At the end away from the motor, a ball screw's shaft runs in a bearing that must float lengthwise as the stage warms. This plate holds that bearing and is also the carriage's end stop. Measure from the base's end face, its underside and its middle.

- Base end, 120 x 30: M8 threads at ±15 and ±45, height 15; two 3 mm dowels standing 5 out at ±56.5, height 26.5.
- Bearing 28 across and 7 wide, axis at height 58, its inner side level with the base's end face.
- Behind it a circlip reaches 10.8 from the axis, and the shaft ends 10 past the base's end face.
- Two 10 mm screw heads strike the inner side at ±16.6, height 41.4, with 2,260 N together.
- Nothing may stand above the table's top, height 88, or touch the bed. 600 a year.

The bearing needs a true seat on the screw's line and some room to move. The seat is 28 mm across and 9 mm deep, so a 7 mm bearing can slide 2 mm. It is bored in the same set-up as the face against the base, and two slip-fit dowel holes place it.

A 24 mm mouth passes the circlip and leaves a 2 mm ledge all round. The plate is 12 mm thick, so the shaft's end stays inside it.

The stop heads come no nearer than 18.5 mm to the axis, while the seat's chamfer ends at 14.5 mm. They strike the full thickness of metal.

It is milled from 6061-T6 bar and black anodised. The M8 heads are sunk 8.5 mm. The top is level with the table at 88 mm, and the lower edge starts at 0.5 mm. There is also one spare M4 thread.

The model, in CadQuery:

```python
"""End plate."""

import cadquery as cq

AXIS_Z = 58  # height of the screw
EDGE = 0.5  # chamfer on plates and lead-in on bores
BREAK = 0.3  # lead-in on dowel holes
CLEAR = {3: 3.4, 4: 4.5, 5: 5.3, 6: 6.6, 8: 9}
DOWEL_D, DOWEL_L, DOWEL_IN = 3, 12, 7
DOWEL_OUT = DOWEL_L - DOWEL_IN
DOWEL_SLIP = 0.03
DOWEL_ROOM = 1.5  # depth past a dowel's end
BASE_W = 120
BASE_H = 30
CELL = 30  # pitch of the base's M8 threads
CELL_YS = [CELL * k for k in (-1.5, -0.5, 0.5, 1.5)]
CORE_THREAD = 8
DOWEL_INSET = 3.5
BASE_DOWELS = [(side * (BASE_W / 2 - DOWEL_INSET), BASE_H - DOWEL_INSET) for side in (-1, 1)]
PLATE_T, PLATE_R = 12, 2
END_PLATE_H = 88
PLATE_LIFT = 0.5  # the lower edges stay off the machine's bed
PLATE_CBORE = 14
PLATE_SINK = 8.5
PLATE_SCREWS = [(y, BASE_H / 2) for y in CELL_YS]
FLOAT_SEAT_DEEP, FLOAT_MOUTH = 9, 24  # the floating bearing has 2 mm to slide in
SPARE_HOLE, SPARE_THREAD = (39, 80), 4  # a spare thread in the end plate
FLOAT_D = 28


def dowel_hole(d, depth):
    """The cutter for a dowel's hole with its lead-in, from z = 0 up."""
    end = depth + DOWEL_ROOM
    return (
        cq.Workplane("XZ")
        .polyline([(0, 0), (d / 2 + BREAK, 0), (d / 2, BREAK), (d / 2, end), (0, end)])
        .close()
        .revolve(360, (0, 0, 0), (0, 1, 0))
    )


# The face against the base lies on z = 0, the base's underside on y = 0.
plate = (
    cq.Workplane("XY", origin=(0, PLATE_LIFT, 0))
    .box(BASE_W, END_PLATE_H - PLATE_LIFT, PLATE_T, centered=(True, False, False))
    .edges("|Z")
    .fillet(PLATE_R)
)

# bearing seat and mouth
bore = cq.Workplane("XY", origin=(0, AXIS_Z, 0))
plate = (
    plate.cut(bore.circle(FLOAT_D / 2).extrude(FLOAT_SEAT_DEEP))
    .cut(bore.circle(FLOAT_MOUTH / 2).extrude(PLATE_T))
    .faces("<Z or >Z")
    .edges()
    .chamfer(EDGE)
)

# screws and spare thread
plate = (
    plate.faces(">Z")
    .workplane(origin=(0, 0, 0))
    .pushPoints(PLATE_SCREWS)
    .cboreHole(CLEAR[CORE_THREAD], PLATE_CBORE, PLATE_SINK)
    .pushPoints([SPARE_HOLE])
    .hole(SPARE_THREAD)
)

# Two dowels put the plate's bore on the screw's line.
dowel_room = dowel_hole(DOWEL_D + DOWEL_SLIP, DOWEL_OUT)
for x, y in BASE_DOWELS:
    plate = plate.cut(dowel_room.translate((x, y, 0)))

result = plate
```
